Two posts, one at each rear corner, hold up the back of a delivery robot's frame; at 60 robots a year that makes 120. Each stands between a floor rail and an upper cross beam, both of 20 mm square steel tube, with 521 mm between them. Measured from its foot, a removable rear panel is screwed to the back at 23, 193, 253 and 503 mm, and a wheel-well sheet to the outer side at 88 mm, all with M4 screws and with no access from behind. A cross beam 20 mm high is welded to the inner side, centred at 113 mm. A pull on the robot's handle puts 55 N fore and aft on the top of each post.

Welded between two 20 mm tubes, the post takes the same outside size: S235, 20 × 20, with a 1 mm wall where theirs is 1.5 mm, sawn to 521 mm.

Taken as a cantilever, the weakest section is the lowest hole in the rear wall, 23 mm up: 55 N × 498 mm = 27 N m, or about 80 MPa with the hole deducted. That suits S235.

A 1 mm wall is too thin to tap for M4 and can't be reached from behind, so each screw gets a blind rivet nut in a 6 mm hole. The holes are countersunk to 7 mm, so that the nuts lie flush and the panels bear on the tube. The hole for the wheel-well sheet is drilled in both side walls. One drilling jig and one part then serve left and right, and the spare hole stays clear of the cross beam's weld.

The part in CadQuery (millimetres):

```python
"""Rear upright. The origin lies at mid-length, 260.5 above the foot; y points to the rear and z up."""

import cadquery as cq

TUBE, TUBE_R, LIGHT_WALL = 20, 2, 1
FLOOR_Z, RING_Z = 77, 618
LINER_SCREW_Z = 175
REAR_SCREW_Z = (110, 280, 340, 590)
MAST_Z, MAST_L = (FLOOR_Z + RING_Z) / 2, RING_Z - FLOOR_Z - TUBE
RIVET_NUT_HOLE, RIVET_NUT_HEAD = 6, 7

tube = (
    cq.Workplane("XY")
    .box(TUBE, TUBE, MAST_L)
    .edges("|Z")
    .fillet(TUBE_R)
    .faces("|Z")
    .shell(-LIGHT_WALL)
)

# countersunk for the nut's head
for face, heights in ((">Y", REAR_SCREW_Z), ("<X", (LINER_SCREW_Z,)), (">X", (LINER_SCREW_Z,))):
    tube = (
        tube.faces(face)
        .workplane(origin=(0, 0, 0))
        .pushPoints([(0, z - MAST_Z) for z in heights])
        .cskHole(RIVET_NUT_HOLE, RIVET_NUT_HEAD, 90, depth=4)
    )

result = tube
```
